A finger lever raises and lowers the carriage of a hand-held dispenser to fill and empty its tip. Datum: the carriage's upper end and the housing's seam plane.
- Carriage: socket 9.4 × 6.6 mm, centred 5 mm down, from 6.9 mm in front of the seam to 2 mm behind it; a 2.9 mm tapping screw comes from behind on that centre.
- Cover: face 9 mm in front of the seam, slot 10 mm wide. With the carriage raised, the face bulges above the datum: it stands 11.2 mm in front of the seam at 8 mm up, and 13 mm at 15 mm up.
- Above: a thumb lever comes down to 18 mm above the datum.
- Below: a clamp lever swings open against this lever. Its upper edge then runs from 12.6 mm in front and 5.5 mm down to 37.3 mm in front and 5 mm up. The bar at its root then lies 11.4 mm down, at 9.3 mm in front.
- Load: 30 N up or down, 25 mm in front of the seam.
- Bare fingers; ethanol wipes.
- Yearly need: 20,000.

All the load passes through a slot 10 mm wide, so the stem has to be slim. At 9.2 × 6.4 mm it fills the socket with 0.1 mm a side. The 30 N acts about 18 mm from the socket's mouth, which gives 540 N mm. Over a section modulus of 9.2 × 6.4²/6 = 63 mm³ that is about 9 MPa. The critical section is the hollowed root, 1 mm below the datum: a wall 18 × 2.3 mm with two ribs 2.1 × 2.9 mm, whose section modulus is about 25 mm³ at the ribs' edges. The 30 N acts about 12.3 mm from its centroid, which gives 370 N mm and about 15 MPa. Glass-filled nylon has ample margin and holds the screw's thread.

Outside the cover, the space lies between the thumb lever and the opened clamp, so the tab leans upward. It reaches 15 mm above the carriage's end, about 3 mm short of the thumb lever, and the lever's lower end, 11.4 mm below the datum, is the clamp's open stop. The sloping edge above that end stays about 0.1 mm clear of the clamp.

The tab is about 18 mm wide and extends 21.5 mm beyond the cover, with rounded corners for the finger. I mould it, parted along the underside, where no seam shows. A core from that side hollows the thick root, which would otherwise sink.

The model, in build123d:

```python
"""Filling lever."""

from functools import cache
from build123d import *

WIDTH = 33
FRONT = -9
DRAFT, RIB_DRAFT = 1, 0.6
LARGE_PILOT = 2.4
PLAY = 0.2
TAB_W = 18
TAB_CORNER = 4
CARRIAGE_SPLIT = 2
STEM_Y, STEM_L, STEM_W = 5, 6.2, 9
FILL_TOP = [(-5, -15.1), (-5, 24), (-18.5, -8.8), (-30.5, -10), (-30.5, -14)]
FILL_UNDERSIDE = [(-13.4, -14.7), (-11.7, -8), (FRONT - 0.3, 0), (FRONT - 0.3, 11.4)]


def prism(outline, x0, x1, draft=RIB_DRAFT):
    """An outline in (y, z), drawn from depth x0 to x1 and narrowing by the draft."""
    way = 1 if x1 > x0 else -1
    with BuildPart() as part:
        with BuildSketch():
            add(outline)
        extrude(amount=abs(x1 - x0), taper=draft)
    return Plane((x0, 0, 0), (0, 1, 0), (way, 0, 0)) * part.part


def block(x0, x1, y0, y1, width, z=0, draft=RIB_DRAFT):
    """A drafted rib or pocket, at full size at depth x0."""
    with BuildSketch() as outline:
        with Locations(((y0 + y1) / 2, 0)):
            Rectangle(y1 - y0, width)
    return Pos(0, 0, z) * prism(outline.sketch, x0, x1, draft)


def post(x0, x1, y, z, d, draft=RIB_DRAFT):
    """A drafted boss or hole, at full size at depth x0."""
    with BuildSketch() as outline:
        Circle(d / 2)
    return Pos(0, y, z) * prism(outline.sketch, x0, x1, draft)


def across(points, width, eye=None):
    """A side outline in (x, y), with a round eye (centre, radius) if given, drawn evenly across."""
    with BuildPart() as part:
        with BuildSketch():
            with BuildLine():
                Polyline(*points, close=True)
            make_face()
            if eye:
                with Locations(eye[0]):
                    Circle(eye[1])
        extrude(amount=width / 2, both=True)
    return part.part


@cache
def make_filling_lever():
    """From the carriage's upper end and the seam plane: x runs to the back, y down, z across."""
    with BuildPart() as hollow:
        add(across([(-5, -12.9), (-23, -12.3), (-23, -11.1), (-17, -10.4), (-12.2, 1), (-5, 1.2)], WIDTH))
        add(block(-5, -30, -20, 10, TAB_W - 4), mode=Mode.INTERSECT)
    with BuildPart() as lever:
        with BuildSketch():
            Polygon(*FILL_TOP, align=None)
            fillet(vertices().sort_by_distance(FILL_TOP[2])[0], 3)
        extrude(amount=WIDTH, both=True)
        add(block(-5, -40, -20, 30, TAB_W + 0.2, draft=DRAFT), mode=Mode.INTERSECT)
        fillet(edges().filter_by(Axis.Y).group_by(Axis.X)[0], TAB_CORNER)
        fillet([e for e in edges() if e.center().X < -6 and abs(e.center().Z) > TAB_W / 2 - 1 and e.length > 4.5], 1.6)
        add(across([(FILL_UNDERSIDE[0][0], -20), *FILL_UNDERSIDE, (-20, 11.4), (-20, 30), (0, 30), (0, -20)], WIDTH), mode=Mode.SUBTRACT)
        add(hollow.part, mode=Mode.SUBTRACT)
        add(block(FRONT - 0.3, CARRIAGE_SPLIT, STEM_Y - STEM_L / 2 - 0.1, STEM_Y + STEM_L / 2 + 0.1, STEM_W + PLAY))  # stem
        add(post(CARRIAGE_SPLIT, FRONT, STEM_Y, 0, LARGE_PILOT + 0.1), mode=Mode.SUBTRACT)
    return lever.part


result = make_filling_lever()
```
